- Needed: a clamp that holds the power cable of a wall-mounted braking resistor, so that a 60 N pull along the cable doesn't reach the terminals.
- The cable is round, 7 to 18 mm in diameter, and runs upward against a flat steel deck.
- Datum: the deck's front face, on the cable's centreline. Two M4 threads sit level with each other, 19 mm either side. The threads run from 0.3 to 3.2 mm behind that face.
- The screws are M4 x 18, each with a contact washer 10.2 mm across and 0.9 mm thick. The wall is 17 mm behind the deck's front face, and the screws must not touch it.
- Along the cable, a rubber grommet begins 9.5 mm below the screw line and the terminal block 43 mm above it.
- One fitter closes it with a screwdriver, without swapping parts for different cables.
- Air reaches 50 °C, and the clamp an estimated 64 °C.
- 3,000 a year.

One strap has to grip both a 7 mm and an 18 mm cable with the same screws, and that sets its 6 mm rise. Flat on the deck, it squeezes the thinnest cable by 1 mm. On the thickest it lifts 12 mm, and the screws still pass the deck's face by 18 - 12 - 2 - 0.9 = 3.1 mm. A flat strap would lift 18 mm, and the screws would not reach the deck.

It is 2 mm S355 steel, laser-cut, formed and zinc plated against rust. With friction of 0.3 on two faces, 60 N needs 100 N of clamping. Over the 38 mm between screws that bends the 14 mm wide crown with 100 x 38 / 4 = 950 N·mm, or about 102 MPa. The grip itself needs a pull test.

The sides slope at 60° with 3 mm inside radii, so an 18 mm cable touches the crown before the shoulders. Each foot stays flat under its whole washer, and its 4.5 mm hole is 5 mm clear of the bend. The ends are rounded about the holes.

The model, in build123d:

```python
"""Cable saddle."""

from math import radians, tan
from build123d import *

M4_CLEAR = 4.5
SADDLE_L = 52
SADDLE_W = 14
SADDLE_T = 2
SADDLE_R = 3
SADDLE_CROWN, SADDLE_RISE, SADDLE_ANGLE, SADDLE_X = 12, 6, 60, 19
SADDLE_FOOT = SADDLE_CROWN / 2 + SADDLE_RISE / tan(radians(SADDLE_ANGLE))


def mirrored(half):
    """A line that is symmetric about x = 0, from its right half."""
    return [(-x, y) for x, y in reversed(half)] + list(half)


def folded(middle, thickness, radius):
    """Section of a folded sheet, from the corners of its middle line and its inside radius."""
    with BuildSketch(mode=Mode.PRIVATE) as section:
        for side in (Side.LEFT, Side.RIGHT):
            with BuildLine():
                FilletPolyline(*middle, radius=radius + thickness / 2)
                offset(amount=thickness / 2, side=side)
            make_face()
    return section.sketch


low, high = SADDLE_T / 2, SADDLE_RISE + SADDLE_T / 2
with BuildPart() as saddle:
    with BuildSketch(Plane.XZ):
        add(folded(mirrored([(SADDLE_CROWN / 2, high), (SADDLE_FOOT, low), (SADDLE_L / 2, low)]), SADDLE_T, SADDLE_R))
    extrude(amount=SADDLE_W / 2, both=True)
    with BuildSketch():
        SlotOverall(SADDLE_L, SADDLE_W)
        with GridLocations(2 * SADDLE_X, 0, 2, 1):
            Circle(M4_CLEAR / 2, mode=Mode.SUBTRACT)
    extrude(amount=SADDLE_RISE + SADDLE_T, mode=Mode.INTERSECT)

result = saddle.part
```
